This part carries the left end of a laser engraver's gantry along its rail. Heights count from the rail's axis, travel from the gantry's centre, and "out" from the wheels' mid-plane.

- Upper axles: height 20, travel ±28. Metal sleeves, 7.46 mm diameter × 9.4 long, start from shoulders 11.5 out and end on 10 × 1 washers.
- Lower axle: height −20, travel 0. A turning spigot, 7.96 × 9.2, has the same shoulder plane and a 16 mm wave washer in a 0.7 gap.
- Beam: 20 mm square, axis at height 72, end face 14 out, M5 end screw. A 6 mm belt tail leaves at height 79.
- Motor: outside, 42.3 square, shaft at height 32, flange 14.5 out, pilot 22, M3 on a 31 square, 0.4 N m, warm.
- Feet stop the travel at ±35, below height 10, 10 to 15 out.
- Home switch: on the foot at +35. The plate's edge trips its lever, whose tip is at height 9, 16 to 20 out.
- A 10 mm conduit is tied on top.
- Weight carried: 15 N. 100 a year.

So many neighbours at different depths suit one printed piece. I use PETG, printed on the outer face, so that the layers lie in the plate's plane and carry the wheels.

The plate is 8 mm thick, with pads raised to 10.5 mm under the shoulders. The upper seats are reamed to 7.5 mm. Washers sunk by 1 mm leave 9.5 mm of plastic round a 9.4 mm sleeve, so the metal takes the bolt after a 0.1 mm nip. The lower seat is reamed to 8 mm, and a 2 mm pocket lets the spigot stand 0.7 mm proud for the wave washer.

The motor sits in a 42.7 mm pocket behind a 3 mm web. The beam enters a 20.3 mm socket, 11 mm deep. Buffers at both edges meet the feet, and a fenced shelf has slots for two cable ties. The inner tie passes under the shelf in the open, but the outer one lies within the plate's thickness. Its slot alone would be a closed, square U, 1.3 mm wide, and a 1 mm tie can't be pushed round its corners. So a window goes right through the plate under the shelf, 13 mm wide and 8 mm high, at travel 17.5 to 30.5 and height 74 to 82; there the tie's end is turned and led up again.

Only 0.9 mm of wall separates the motor's pocket from each upper washer's. The motor's heat must be tested, since PETG softens near 80 °C.

The part in build123d (millimetres):

```python
"""Left plate."""

from functools import cache
from build123d import *

RAIL = 20
M5_CLEAR = 5.5
M3_CLEAR = 3.4
LEAD_IN, EDGE, PLATE_EDGE = 0.5, 0.3, 0.8
FRAME_X = 540
TRACK = (FRAME_X - RAIL) / 2
WHEEL_D = 23.9
WHEEL_ROW = 20  # from the rail's axis, where both flanks bear on the lips
BEARING_W = 5
SHIM = WASHER = 1
WHEEL_STACK = 2 * BEARING_W + SHIM
Y_SPACER = 6
SLEEVE_D = 7.5
WASHER_SEAT = 11.5
SPIGOT_D = 8
WAVE_SEAT = 17
BELT_BACK = 0.63
PULLEY_RISE = 12  # over the upper wheels
BELT_LEVEL = WHEEL_ROW - WHEEL_D / 2 - 0.05  # its back, just under the wheels
BELT_WINDOW = (7, 2.4)
MOTOR = 42.3
MOTOR_HOLES = 31
PILOT_D = 22
CAP_CORNER = 4.5
BEAM_RISE = 72
BEAM = 548
SHAFT_RISE = WHEEL_ROW + PULLEY_RISE
PLATE_T, PLATE_W, PLATE_TOP, PLATE_CORNER = 8, 70, 86, (8, 10)
PLATE_HIP, PLATE_TOE, PLATE_BOTTOM, BUFFER, Y_WAVE_POCKET = 2, 10, -31, (6, 8), 2
PLATE_X = BEAM / 2 + PLATE_T
SEAT = PLATE_X - TRACK - WHEEL_STACK / 2 - Y_SPACER  # from the outer face to the pads under spacers and motor screws
BOSS_D, MOTOR_WEB, MOTOR_PAD = 13, 3, 47
BLOCK_W, BLOCK, BEAM_PLAY = 30, 11, 0.3
Y_WHEELBASE = 56
CONDUIT_D, TIE_BAR, TIE_T, TIE_W, TIE_PLAY = 10, 4, 1, 2.5, 0.3
SHELF_Y, SHELF, SHELF_TIES, FENCE_T, FENCE_TOP = 24, 22, (5, 18.5), 4, 97
TIE_WINDOW = (13, 8)
UP = (Align.CENTER, Align.CENTER, Align.MIN)


def both(points):
    """An outline that is symmetric about Y, from its right half."""
    return [*points, *((-x, y) for x, y in reversed(points) if x)]


def axle_seats(wheelbase):
    """Place and diameter of a plate's three reamed seats."""
    return [*(((s * wheelbase / 2, WHEEL_ROW), SLEEVE_D) for s in (-1, 1)), ((0, -WHEEL_ROW), SPIGOT_D)]


def tie_outline(grow):
    """Round the conduit at the origin and the bar that it lies on, toward -Y."""
    r = CONDUIT_D / 2 + grow
    with BuildSketch() as outline:
        Circle(r)
        Rectangle(2 * r, r + TIE_BAR, align=(Align.CENTER, Align.MAX))
    return outline.sketch


def tie_band(inside, outside, width):
    with BuildPart() as band:
        extrude(tie_outline(outside), amount=width / 2, both=True)
        extrude(tie_outline(inside), amount=width / 2, both=True, mode=Mode.SUBTRACT)
    return band.part


@cache
def tie_way():
    return tie_band(0, TIE_T + TIE_PLAY, TIE_W + 2 * TIE_PLAY)


@cache
def side_plate():
    """The plate without its motor seat and conduit shelf. X is travel and Y is height, both from the brief's datums.
    The outer face, 22 out from the wheels' mid-plane, is z = 0, and Z points inward; that face lies on the printer's bed."""
    half, (in_by, down_by) = PLATE_W / 2, PLATE_CORNER
    upper = [(s * Y_WHEELBASE / 2, WHEEL_ROW) for s in (-1, 1)]
    with BuildPart() as plate:
        with BuildSketch():
            Polygon(*both([(PLATE_TOE, PLATE_BOTTOM), (half, PLATE_HIP), (half, PLATE_TOP - down_by), (half - in_by, PLATE_TOP)]), align=None)
        extrude(amount=PLATE_T)
        chamfer(plate.edges().group_by(Axis.Z)[0], PLATE_EDGE)
        with Locations(*upper, (0, -WHEEL_ROW)):
            Cylinder(BOSS_D / 2, SEAT, align=UP)
        with Locations(*[(s * (half - BUFFER[0] / 2), PLATE_HIP + BUFFER[1] / 2, PLATE_T) for s in (-1, 1)]):  # meet the feet at both ends of the travel
            Box(*BUFFER, SEAT - PLATE_T, align=UP)
        with Locations((0, BEAM_RISE, PLATE_T)):  # socket for the beam
            Box(BLOCK_W, 2 * (PLATE_TOP - BEAM_RISE), BLOCK, align=UP)
            Box(RAIL + BEAM_PLAY, RAIL + BEAM_PLAY, BLOCK, align=UP, mode=Mode.SUBTRACT)
        chamfer(plate.faces().sort_by(Axis.Z)[-1].inner_wires()[0].edges(), LEAD_IN)
        for place, d in axle_seats(Y_WHEELBASE):
            with Locations((*place, SEAT)):
                CounterSinkHole(d / 2, d / 2 + EDGE, counter_sink_angle=90)
        with BuildSketch():
            with Locations((0, BEAM_RISE)):
                Circle(M5_CLEAR / 2)
            with Locations((0, BEAM_RISE + BELT_LEVEL - BELT_BACK)):
                Rectangle(*BELT_WINDOW)
        extrude(amount=SEAT, mode=Mode.SUBTRACT)
        with Locations(*upper):  # sunk washers let the axles pass right through their lock nuts
            Cylinder(WASHER_SEAT / 2, WASHER, align=UP, mode=Mode.SUBTRACT)
        with Locations((0, -WHEEL_ROW)):
            Cylinder(WAVE_SEAT / 2, Y_WAVE_POCKET, align=UP, mode=Mode.SUBTRACT)
    return plate.part


def motor_outline(corner, play=0):
    with BuildSketch(mode=Mode.PRIVATE) as outline:
        Rectangle(MOTOR + play, MOTOR + play)
        chamfer(outline.vertices(), corner)
    return outline.sketch


floor = SEAT - MOTOR_WEB
with BuildPart() as plate:
    add(side_plate())
    with BuildSketch(Plane.XY.offset(PLATE_T)), Locations((0, SHAFT_RISE)):
        RectangleRounded(MOTOR_PAD, MOTOR_PAD, 3)
    extrude(amount=SEAT - PLATE_T)
    with BuildSketch(), Locations((0, SHAFT_RISE)):  # NEMA 17 seat
        add(motor_outline(CAP_CORNER, play=0.4))
    extrude(amount=floor, mode=Mode.SUBTRACT)
    with Locations((0, SHAFT_RISE)):
        Hole(PILOT_D / 2 + 0.2)
        with GridLocations(MOTOR_HOLES, MOTOR_HOLES, 2, 2):
            Hole(M3_CLEAR / 2)
    with BuildSketch():  # shelf and fence for the conduit
        with Locations((PLATE_W / 2, PLATE_TOP)):
            Rectangle((PLATE_W - BLOCK_W) / 2, TIE_BAR, align=(Align.MAX, Align.MAX))
        with Locations((PLATE_W / 2, FENCE_TOP)):
            Rectangle(FENCE_T, FENCE_TOP - PLATE_TOP, align=(Align.MAX, Align.MAX))
    extrude(amount=SHELF)
    with Locations((PLATE_W / 2, PLATE_TOP, 0)):
        Box(*PLATE_CORNER, PLATE_T, align=(Align.MAX, Align.MAX, Align.MIN))
    with Locations((SHELF_Y, PLATE_TOP - TIE_BAR)):  # window under the shelf, where the outer tie is turned
        Box(*TIE_WINDOW, PLATE_T, align=(Align.CENTER, Align.MAX, Align.MIN), mode=Mode.SUBTRACT)
    with Locations(*[(SHELF_Y, PLATE_TOP + CONDUIT_D / 2, z) for z in SHELF_TIES]):
        add(tie_way(), mode=Mode.SUBTRACT)

result = plate.part
```
